Job: take the drive from a servo motor's pinion and pass it to a steel pinion fixed in this wheel. Top speed is 7,040 rpm. Torque at stall is 11 mN m, losses ignored.

Datum is the wheel's underside, z up, in mm.

- Driving pinion: 9 teeth, module 0.3, 20°, shift 0.5, on a centre distance of 4.86, toothed from z -0.75 to 0.85. Ratio 23:9.
- Carried pinion: its lower 1.6 is turned down to 3.09 over nine hardened teeth. Its end is level with this wheel's underside, and it runs on a fixed pin.
- The wheel turns in a round well of radius 3.91 with its floor at z -0.85.
- The well is open on one side, where another pinion, 4.72 across its tips, stands 6.21 from this axis, from z -0.45 to 4.05.
- Another wheel passes overhead at z 2.0, reaching within 1.2 of this axis.

30,000 a year, greased for life.

Twenty-three teeth at a shift of -0.3 give the 4.86 mm centres and an outside of 7.32 mm, which leaves 0.25 mm to the well and 0.19 mm to the tips of the pinion at its open side. The teeth are cut 0.035 mm thin. At this speed free running matters more than backlash, which the gearing behind it reduces at the output.

A face of 0.8 mm carries the load: 11 mN m / 3.45 mm = 3.2 N. But 0.8 mm is a short seat for a pressed pinion, so a 4.4 mm hub doubles it to 1.6 mm. The hub ends 0.4 mm below the wheel overhead.

Brass C360 is turned, reamed and hobbed from bar. It is also soft enough for the pinion's hardened teeth to cut their own way into the 3.0 mm bore, which locks the two against turning without a key.

The part in FreeCAD (millimetres):

```python
"""First wheel."""

import FreeCAD as App
import Part
from FreeCAD import Vector
from math import acos, cos, degrees, pi, radians, sin, tan


def polar(r, angle):
    return Vector(r * cos(radians(angle)), r * sin(radians(angle)), 0)


class Gear:
    def __init__(self, module, teeth, shift, topped=0, thinned=0.015, angle=20):
        self.module = module
        self.teeth = teeth
        self.shift = shift
        self.topped = topped
        self.thinned = thinned
        self.angle = angle


FINE = 0.3
FAST_THINNED = 0.035  # the two fast meshes have more backlash, which the output hardly sees
WHEEL_1 = Gear(FINE, 23, -0.3, thinned=FAST_THINNED)


def tip_d(gear):
    return gear.module * (gear.teeth + 2 + 2 * (gear.shift - gear.topped))


def tip_r(gear):
    return tip_d(gear) / 2


def root_d(gear):
    return gear.module * (gear.teeth - 2.5 + 2 * gear.shift)


WHEEL_1_FACE = 0.8
HUB_1_D = 4.4
HUB_1_H = 1.6
BORE_1_D = 3.0
EDGE = 0.1  # broken edges of the gear blanks


def teeth(gear):
    """Outline of involute teeth, one of them centred on +X; their tips run just past the blank."""
    alpha = radians(gear.angle)
    base, root, tip = gear.module * gear.teeth / 2 * cos(alpha), root_d(gear) / 2, tip_r(gear) + 0.01
    start = max(base, root)
    flank = []
    for r in (start + (tip - start) * f for f in (0, 0.15, 0.4, 0.7, 1)):
        roll = acos(base / r)
        half = (pi / 2 + 2 * gear.shift * tan(alpha) - gear.thinned / gear.module) / gear.teeth + tan(alpha) - alpha - tan(roll) + roll
        flank.append((r, degrees(half)))
    pitch, foot = 360 / gear.teeth, flank[0][1]
    edges = []
    for at in (k * pitch for k in range(gear.teeth)):
        rise, fall = ([polar(r, at + side * half) for r, half in flank] for side in (-1, 1))
        fall.reverse()
        rise_curve, fall_curve = Part.BSplineCurve(), Part.BSplineCurve()
        rise_curve.interpolate(rise)
        fall_curve.interpolate(fall)
        if base > root:
            edges.append(Part.LineSegment(polar(root, at - foot), rise[0]).toShape())
        edges.append(rise_curve.toShape())
        edges.append(Part.Arc(rise[-1], polar(tip, at), fall[0]).toShape())
        edges.append(fall_curve.toShape())
        if base > root:
            edges.append(Part.LineSegment(fall[-1], polar(root, at + foot)).toShape())
        edges.append(Part.Arc(polar(root, at + foot), polar(root, at + pitch / 2), polar(root, at + pitch - foot)).toShape())
    return Part.Face(Part.Wire(edges))


WHEEL_1_BLANK = [(BORE_1_D / 2, 0), (tip_r(WHEEL_1), 0), (tip_r(WHEEL_1), WHEEL_1_FACE), (HUB_1_D / 2, WHEEL_1_FACE), (HUB_1_D / 2, HUB_1_H - EDGE),
                 (HUB_1_D / 2 - EDGE, HUB_1_H), (BORE_1_D / 2, HUB_1_H)]

# the profile lies on the -X side, where the seam of the blank falls in a gap between teeth
points = [Vector(-r, 0, z) for r, z in WHEEL_1_BLANK]
profile = Part.Face(Part.makePolygon(points + points[:1]))
blank = profile.revolve(Vector(0, 0, 0), Vector(0, 0, 1), 360)

# the hub is smaller than the root circle, so the teeth can run the full height
outline = teeth(WHEEL_1)
result = blank.common(outline.extrude(Vector(0, 0, HUB_1_H)))
Part.show(result)
```
